- Job: one of a can opener's two crossed levers. It carries the feed wheel's bearing and keeps the tool level on the can.
- Datum: pivot axis; x right, y to the tip, z forward, in mm.
- A head plate lies on its front at z = -2, fixed by a 6 mm rivet at (0, 0) and a 9 mm bush at (12, 17).
- The other lever swings behind it, from z = -4.7 to -7.2. Its nose (x -21 to -4.5, up to y = 36) must not rock backward.
- The feed wheel's rear face is at z = -14.4. The can's wall runs behind it toward +x; the seam's top is at x = 1.
- Grip bore: 2.4 high, centred on z = -5.95, 11.4 wide at (-21.3, -27), narrowing 1° a side, leaning 4° outward.
- Loads: 300 N squeeze 95 mm below the pivot; knob torque 1.5 N m, 4 at worst.
- Wet, salt, acid food. 300,000 a year.

Bearing seat, wall contact and rim contact can all come from one sheet, so this is a progressive-die stamping in 2.5 mm 420 stainless, hardened. That thickness leaves 0.2 mm to the other lever.

The neck steps back 2.7 mm to bring the tang into the bore's plane. At the tang's start the full squeeze gives 300 N × 68 mm / 54 mm³ = 380 MPa, which the hardened steel carries. The tang is 0.1 mm thicker than the bore, and three 0.4 mm barbs on each edge bite into its sides.

A lug bent back at x = 25.3 ends 0.3 mm behind the feed wheel's face and bears on the can's wall. A second flap, centred 14 mm from the wheel's axis, rides on the seam and takes 110 N at 1.5 N m. Its heel passes 0.15 mm behind the other lever's nose and keeps that from rocking while the tool cuts round the can. Both bends have an inside radius of 1.5 thicknesses.

CAD program (CadQuery, mm):

```python
"""Feed lever."""

from math import cos, radians, sin, sqrt, tan
import cadquery as cq

KNOB_AXIS = (12, 17)
PLAY = 0.2
RUN = 0.1
BEND, K_FACTOR = 1.5, 0.43  # a bend's inside radius and its neutral layer, in thicknesses
PLATE_T = 2
LEVER_T = 2.5
ARM_LOW, ARM_HIGH, ARM_CORNER = -7.8, 12.4, 2
SHOULDER_U, NECK_U, NECK_V, THROAT_U = 20.5, 28.8, 6, 30
STEP_ANGLE = 30
TANG_AT, TANG_LEAN, TANG_L, TANG_W, TANG_TAPER, TANG_ROOT = (21.3, -27), 4, 70, 11.4, 1, -6
BARBS, BARB_L, BARB_LAND, BARB_H = (21, 37, 53), 3.5, 1, 0.4
EYE_CORNER, LUG_X, LUG_W, LUG_PROUD, LUG_CORNER = 5, 25.3, 8, 0.3, 2
GUIDE_Y, GUIDE_END = 32, -19  # the rim guide reaches a 65 mm can's seam, and clears the neck of a bottle in the head plate's bottle opener
GUIDE_ROOT, GUIDE_W, KEEPER_X, GUIDE_CORNER = (5.5, 14), 5, -9.5, 1.5
RIVET_HOLE = 6
BUSH_D = 9
FLANGE_T = 4.8
FEED_D = 16
FEED_T = 2.5
GEAR_T = 2.5
RIM_H = 3
END_PLAY = 0.15
FEED_BACK = -PLATE_T - LEVER_T
CUTTER_FRONT = FEED_BACK - PLAY
CUTTER_BACK = CUTTER_FRONT - LEVER_T
GEAR_SEAT = FEED_BACK - FLANGE_T - RUN
FEED_TIP, FEED_FACE = KNOB_AXIS[0] - FEED_D / 2, GEAR_SEAT - GEAR_T - FEED_T
FLANGE_Z = FEED_BACK - BEND * LEVER_T  # where the bends of spacing lug and rim guide end
LUG_START, LUG_LEG = LUG_X - (BEND + 1) * LEVER_T, FLANGE_Z - FEED_FACE + LUG_PROUD
GUIDE_START = GUIDE_Y - (BEND + 1) * LEVER_T
ARM = cq.Plane(origin=(0, 0, 0), xDir=(1, -1, 0), normal=(0, 0, 1))
TANG = cq.Plane(
    origin=(*TANG_AT, 0),
    xDir=(sin(radians(TANG_LEAN)), -cos(radians(TANG_LEAN)), 0),
    normal=(0, 0, 1),
)


def rounded(workplane, corners):
    """The closed outline through corners (x, y, radius)."""
    points = [cq.Vector(x, y, 0) for x, y, _ in corners]
    for k, (x, y, radius) in enumerate(corners):
        point = points[k]
        back = (points[k - 1] - point).normalized()
        ahead = (points[(k + 1) % len(points)] - point).normalized()
        half = back.getAngle(ahead) / 2
        begin = point + back * (radius / tan(half)) if radius else point
        workplane = workplane.lineTo(begin.x, begin.y) if k else workplane.moveTo(begin.x, begin.y)
        if radius:
            middle = point + (back + ahead).normalized() * (radius / sin(half) - radius)
            end = point + ahead * (radius / tan(half))
            workplane = workplane.threePointArc((middle.x, middle.y), (end.x, end.y))
    return workplane.close()


def corner(frame, u, v, radius=0):
    point = frame.toWorldCoords((u, v))
    return point.x, point.y, radius


def bend_length(t, angle):
    """What a bend takes of the flat."""
    return radians(angle) * t * (BEND + K_FACTOR)


def step_sizes(t, rise, angle):
    """Of a step in sheet: the flat between its two bends, and its run."""
    a, radii = radians(angle), (2 * BEND + 1) * t
    flat = (rise - radii * (1 - cos(a))) / sin(a)
    run = radii * sin(a) + flat * cos(a)
    return flat, run


STEP_FLAT, STEP_RUN = step_sizes(LEVER_T, LEVER_T + PLAY, STEP_ANGLE)


def step(t, flat, angle, width, end_width):
    """A step in sheet: it starts under z = 0 and runs down along x."""
    share = 1 / (2 + flat / bend_length(t, angle))
    widths = [width + s * (end_width - width) for s in (0, share, 1 - share, 1)]
    a = radians(angle)

    def arc_offset(radius, turn):
        return cq.Vector(radius * sin(turn), 0, -radius * (1 - cos(turn)))

    outside, inside = (BEND + 1) * t, BEND * t
    p0 = cq.Vector(0, 0, 0)
    p1 = arc_offset(outside, a)
    p2 = p1 + cq.Vector(flat * cos(a), 0, -flat * sin(a))
    p3 = p2 + arc_offset(inside, a)
    down = cq.Edge.makeThreePointArc(p0, arc_offset(outside, a / 2), p1)
    slope = cq.Edge.makeLine(p1, p2)
    level = cq.Edge.makeThreePointArc(p2, p3 - arc_offset(inside, a / 2), p3)

    part = cq.Workplane("XY")
    for k, path in enumerate((down, slope, level)):
        sections = [
            cq.Workplane(cq.Plane(path.positionAt(end), (0, 1, 0), path.tangentAt(end)))
            .moveTo(0, -t)
            .rect(widths[k + end], t, centered=False)
            .val()
            for end in (0, 1)
        ]
        part = part.union(cq.Workplane(obj=cq.Solid.sweep_multi(sections, path)))
    return part


def square_bend(workplane, width):
    """A bend down through 90 degrees, about the workplane's origin."""
    inside, outside, s = BEND * LEVER_T, (BEND + 1) * LEVER_T, sqrt(0.5)
    return (
        workplane.moveTo(0, inside)
        .threePointArc((inside * s, inside * s), (inside, 0))
        .lineTo(outside, 0)
        .threePointArc((outside * s, outside * s), (0, outside))
        .close()
        .extrude(width)
    )


def tang_half(u):
    return TANG_W / 2 - u * tan(radians(TANG_TAPER))


def handle_corners():
    """The right-hand lever from its inner edge, round the barbed tang, to its neck."""
    barb = ((0, 0), (0, BARB_H), (BARB_LAND, BARB_H), (BARB_L, 0))
    edge = [(u - BARB_L / 2 + along, out, 0) for u in BARBS for along, out in barb] + [(TANG_L, 0, ARM_CORNER)]
    inner = [corner(TANG, u, -tang_half(u) - out, r) for u, out, r in edge]
    outer = [corner(TANG, u, tang_half(u) + out, r) for u, out, r in edge[::-1] + [(TANG_ROOT, 0, ARM_CORNER)]]
    return [corner(ARM, NECK_U, ARM_LOW), corner(ARM, THROAT_U, ARM_LOW, ARM_CORNER), *inner, *outer,
            corner(ARM, NECK_U, NECK_V)]


def feed_arm_corners():
    """The left-hand lever's arm, from its neck round the roots of rim guide and spacing lug."""
    low, high, side = KNOB_AXIS[1] - LUG_W / 2, KNOB_AXIS[1] + LUG_W / 2, LUG_START - LEVER_T / 5
    (left, right), top = GUIDE_ROOT, GUIDE_START - LEVER_T / 5
    neck = [corner(ARM, start, ARM_LOW), corner(ARM, start, start_v), corner(ARM, SHOULDER_U, ARM_HIGH, ARM_CORNER)]
    eye = [(left, left + sqrt(2) * ARM_HIGH, EYE_CORNER), (left, GUIDE_START, 0), (right, GUIDE_START, 0),
           (right, top, 0), (side, top, LUG_CORNER), (side, high, 0), (LUG_START, high, 0), (LUG_START, low, 0),
           (side, low, 0), (side, side + sqrt(2) * ARM_LOW, EYE_CORNER)]
    return [(-x, y, r) for x, y, r in neck] + eye


def guide_corners():
    """The rim guide in x and z. It reaches round the can's seam and rides on top of it; its heel laps over the cutter lever's nose."""
    (left, right), sole, web, lap = GUIDE_ROOT, FEED_TIP - RIM_H, FLANGE_Z - GUIDE_W, CUTTER_BACK - END_PLAY
    bent = [(right, FLANGE_Z, 0), (left, FLANGE_Z, 0)]
    free = [(sole, lap), (KEEPER_X, lap), (KEEPER_X, web), (sole - GUIDE_W, GUIDE_END), (sole, GUIDE_END), (sole, web), (right, web)]
    return bent + [(x, z, GUIDE_CORNER) for x, z in free]


start = NECK_U - STEP_RUN
start_v = NECK_V + (ARM_HIGH - NECK_V) * STEP_RUN / (NECK_U - SHOULDER_U)

# The arm lies on the plate; the neck steps back, so that both tangs are in one plane.
arm = rounded(cq.Workplane("XY", origin=(0, 0, -PLATE_T)), feed_arm_corners()).extrude(-LEVER_T)
handle = (
    rounded(cq.Workplane("XY", origin=(0, 0, CUTTER_FRONT)), handle_corners())
    .extrude(-LEVER_T)
    .mirror("YZ")
)
neck = (
    step(LEVER_T, STEP_FLAT, STEP_ANGLE, start_v - ARM_LOW, NECK_V - ARM_LOW)
    .translate((start, ARM_LOW, -PLATE_T))
    .rotate((0, 0, 0), (0, 0, 1), -45)
    .mirror("YZ")
)

# The spacing lug bears on the can's wall
lug_bend = square_bend(
    cq.Workplane("XZ", origin=(LUG_START, KNOB_AXIS[1] + LUG_W / 2, FLANGE_Z)), LUG_W
)
lug_leg = (
    cq.Workplane("XY", origin=(LUG_X - LEVER_T, KNOB_AXIS[1], FLANGE_Z - LUG_LEG))
    .box(LEVER_T, LUG_W, LUG_LEG, centered=(False, True, False))
    .edges("|X and <Z")
    .fillet(LUG_CORNER)
)

# The rim guide takes the knob's torque and keeps the tool level on the can
guide_bend = square_bend(
    cq.Workplane("YZ", origin=(GUIDE_ROOT[0], GUIDE_START, FLANGE_Z)), GUIDE_ROOT[1] - GUIDE_ROOT[0]
)
guide = rounded(cq.Workplane("XZ", origin=(0, GUIDE_Y, 0)), guide_corners()).extrude(LEVER_T)

rivet_hole = cq.Workplane("XY").circle(RIVET_HOLE / 2).extrude(FLANGE_Z)
bush_hole = cq.Workplane("XY").center(*KNOB_AXIS).circle(BUSH_D / 2).extrude(FLANGE_Z)

result = (
    arm.union(neck)
    .union(handle)
    .union(lug_bend)
    .union(lug_leg)
    .union(guide_bend)
    .union(guide)
    .cut(rivet_hole)
    .cut(bush_hole)
)
```
